Design the sheet between a diesel's block and head that carries their separate sealing rings. Zero is the middle of the cylinder row; mm.

- Faces: x ±230, y -80 to 111.
- Cylinders: x = ±53, ±159. Copper rings 99 inside, 103 outside, 1.3 thick.
- Water: fourteen 7 mm holes, with O-rings 7.5 × 1.5. From each cylinder's centre: (-21, -60), (29, -53), (-29, 53); also (±218.5, 0).
- Oil feed: (-212, 92), O-ring 9 × 1.5.
- Bolts, M12: x = 0, ±106, ±212, y = ±44.
- Push rods, through 15 mm holes in the head: 21 either side of each cylinder, y = 92.
- Oil return, 18 mm: (0, 92).
- Dowels, 8 mm: (212, 95), (-106, 95).
- The copper rings must take the bolts' load before the sheet does, against 8 MPa gas.
- 3,000 a year.

The rings seal the gas, the water and the oil feed, so the sheet has to place them and set how far they are squeezed. That wants a hard, even thickness: 1.21 mm DC01 steel. The copper rings stand 0.09 mm proud, so they are squeezed before the head reaches the sheet. Ordinary cold-rolled sheet can be some 0.08 mm too thick, which would leave them only 0.01 mm. It must therefore be bought as precision-rolled strip, 1.21 ± 0.03 mm, over which a 1.3 mm ring stands at least 0.06 mm proud. The 1.5 mm O-rings are pressed by 0.29 mm, about a fifth of their cord.

Openings follow the rings with little play: 103.1 mm for copper, 10.7 mm for the water rings and 12.2 mm for the oil feed. Between neighbouring cylinders that leaves a strip of 106 - 103.1 = 2.9 mm. The narrowest strips, 2.6 mm, lie between the end cylinders and the water holes at x = ±218.5.

Bolts pass through 13 mm holes and push rods through 20 mm. The push rods' openings and the oil return have no rings, so a thin film of liquid gasket goes round them on both faces of the sheet to keep the oil in. The dowel holes are 8.1 mm, so the dowels hold the sheet in line while the rings are laid in.

With forty openings and 3,000 pieces a year, laser cutting avoids a large blanking tool.

CAD program (CadQuery, mm):

```python
"""Head gasket."""

import cadquery as cq

SIDES = (-1, 1)

BORE = 98
PITCH = 106
CYLINDERS = [PITCH * (1.5 - i) for i in range(4)]  # number 1 is at the fan end
MAINS = [PITCH * (2 - i) for i in range(5)]
END = 230
NEAR, FAR = -80, 111  # the sides of deck and head
GASKET = 1.21
CAM = (92, 154)
VALVE_X = 21
TAPPETS = [x + s * VALVE_X for x in CYLINDERS for s in (1, -1)]  # inlet, exhaust
HEAD_BOLTS = [(x, s * 44) for x in MAINS for s in SIDES]
WATER_HOLES = [(x + u, v) for x in CYLINDERS for u, v in ((-21, -60), (29, -53), (-29, 53))] + [(s * 218.5, 0) for s in SIDES]  # they vent both sides and both ends of the jacket
HEAD_DOWELS = [(MAINS[0], 95), (MAINS[3], 95)]
HEAD_FEED, HEAD_DRAIN = (MAINS[4], CAM[0], 9), (0, CAM[0], 18)  # x, y, diameter: oil rises by one, and returns by the other, which also vents the crankcase

FIRE_RING, SEAL_CORD = (BORE + 1, BORE + 5, 1.3), 1.5  # inside, outside, height: the rings stand proud of the gasket's sheet and take most of the bolts' load
GROMMETS = [(*p, 7.5) for p in WATER_HOLES] + [HEAD_FEED]  # x, y, bore of an O-ring

result = (
    cq.Workplane("XY", origin=(0, NEAR, 0))
    .box(2 * END, FAR - NEAR, GASKET, centered=(True, False, False))
    .edges("|Z")
    .fillet(4)
    .faces(">Z")
    .workplane(origin=(0, 0, 0))
    .pushPoints([(x, 0) for x in CYLINDERS])
    .hole(FIRE_RING[1] + 0.1)
    .pushPoints(HEAD_BOLTS)
    .hole(13)
    .pushPoints([(x, CAM[0]) for x in TAPPETS])
    .hole(20)
    .pushPoints([HEAD_DRAIN[:2]])
    .hole(HEAD_DRAIN[2])
    .pushPoints(HEAD_DOWELS)
    .hole(8.1)
)
for x, y, bore in GROMMETS:
    result = result.pushPoints([(x, y)]).hole(bore + 2 * SEAL_CORD + 0.2)
```
